A micro gearmotor tilts the crawler's camera from inside its housing. Design the bracket that holds the motor in mesh.

Take the tilt axis, which stands upright, as datum, y backward, z up from the lens's axis. The housing's inner wall is a flat at y 20 with M3 threads at x ±20, z 6. In its middle a pocket 28 mm wide goes back to y 32. The camera's rear face is at y 17 and covers the screws, so nothing may stand out towards it.

The motor hangs with its mounting face up at z 11. Its body is 12 mm wide in x and 10 mm deep in y. It has a 4 mm boss and two M1.6 threads, 4.5 mm to either side in x. Its axis must lie at y 25, which sets the gear mesh. The teeth push with up to 40 N, about 8 mm above the mounting face. Dry inside; 150 a year.

Between wall and camera there are 3 mm, and the motor's axis lies 5 mm behind the wall's face. That makes an L: a plate 2.5 mm thick against the wall, and a shelf that reaches back into the pocket.

The distance from wall to motor axis sets the mesh, so the L is milled from 6061 bar. In bent sheet, the bend's scatter would go straight into the tooth play.

The plate is 50 mm wide, to reach both M3 screws, which are countersunk; 0.5 mm remains to the camera. The shelf is 16 mm wide and 1.5 mm thick, thin enough for the M1.6 screws to reach the motor. It ends at y 30, inside the pocket. A 4.1 mm hole locates the motor's boss. The teeth's 40 N at 8 mm twist the shelf with 0.32 N m, about 27 MPa of shear, where 6061-T6 yields at about 160. Over the 5.3 mm from the relieved plate to the motor axis it turns by 320 × 5.3 / (26 000 × 18) = 0.0036 rad. That moves the pinion 0.03 mm sideways and hardly changes its distance from the tilt axis, so the shelf is stiff enough.

The motor's front flat lies at y 20, in line with the plate's back, and the boss has only 0.05 mm of play, so against a plain back a motor a little over 10 mm deep would not go in. The plate's back is therefore milled 0.3 mm deeper under the shelf, which gives room for a motor up to 10.6 mm deep. This relief is 24 mm wide: the round corners that a 6 mm cutter leaves stay clear of motor and shelf, and the plate still bears on the wall on both sides of the 28 mm pocket.

The part in OpenSCAD (millimetres):

```openscad
// Tilt bracket.

$fn = 96;

PAN_PLATE_T = 1.5;
HEAD_M = 0.5;
HEAD_PINION = 20;
HEAD_GEAR = 80;
HEAD_CENTRES = HEAD_M * (HEAD_PINION + HEAD_GEAR) / 2;
TILT_FLOOR = 20;
TILT_MOTOR_Z = 11;
BRACKET_SCREWS = [[20, 6], [-20, 6]];
BRACKET_T = 2.5;
BRACKET_RELIEF = 0.3;  // room for a motor over 10 deep
CLEAR = [[1.6, 1.8], [2, 2.4], [2.5, 2.9], [3, 3.4], [4, 4.5], [5, 5.5], [6, 6.6]];
SUNK_HEAD = 2.24;  // ISO 10642, times the thread
DOWN = [180, 0, 0];
REAR = [-90, 0, 0];

eps = 0.01;
front = TILT_FLOOR - BRACKET_T;
top = TILT_MOTOR_Z + PAN_PLATE_T;

// The plane across the crawler at y; it faces the front.
module xz(y) {
    translate([0, y, 0]) rotate([90, 0, 0]) children();
}

// A rectangle from u[0] to u[1] and v[0] to v[1], with corners of radius r.
module window(u, v, r) {
    offset(r = r)
        translate([u[0] + r, v[0] + r])
            square([u[1] - u[0] - 2 * r, v[1] - v[0] - 2 * r]);
}

module drill(places, way, d, depth) {
    for (at = places)
        translate(at) rotate(way)
            translate([0, 0, -eps]) cylinder(h = depth + 2 * eps, d = d);
}

// A 90 degree countersink or lead-in, d across at the face.
module sink(places, way, d) {
    for (at = places)
        translate(at) rotate(way)
            translate([0, 0, -eps]) cylinder(h = d / 2 + eps, r1 = d / 2 + eps, r2 = 0);
}

module sunk_hole(places, way, thread, depth) {
    drill(places, way, lookup(thread, CLEAR), depth);
    sink(places, way, SUNK_HEAD * thread);
}

module bracket() {
    difference() {
        union() {
            xz(TILT_FLOOR) linear_extrude(BRACKET_T) window([-25, 25], [0, top], 2);
            translate([-8, front, TILT_MOTOR_Z])
                cube([16, HEAD_CENTRES + 5 - front, PAN_PLATE_T]);
        }
        // ahead of the motor's front flat, for a 6 mm cutter
        xz(TILT_FLOOR + eps)
            linear_extrude(BRACKET_RELIEF + eps) window([-12, 12], [-5, TILT_MOTOR_Z], 3);
        sunk_hole([for (s = BRACKET_SCREWS) [s[0], front, s[1]]], REAR, 3, BRACKET_T);
        drill([[0, HEAD_CENTRES, top]], DOWN, 4.1, PAN_PLATE_T);
        drill([for (s = [1, -1]) [s * 4.5, HEAD_CENTRES, top]], DOWN, lookup(1.6, CLEAR), PAN_PLATE_T);
    }
}

bracket();
```
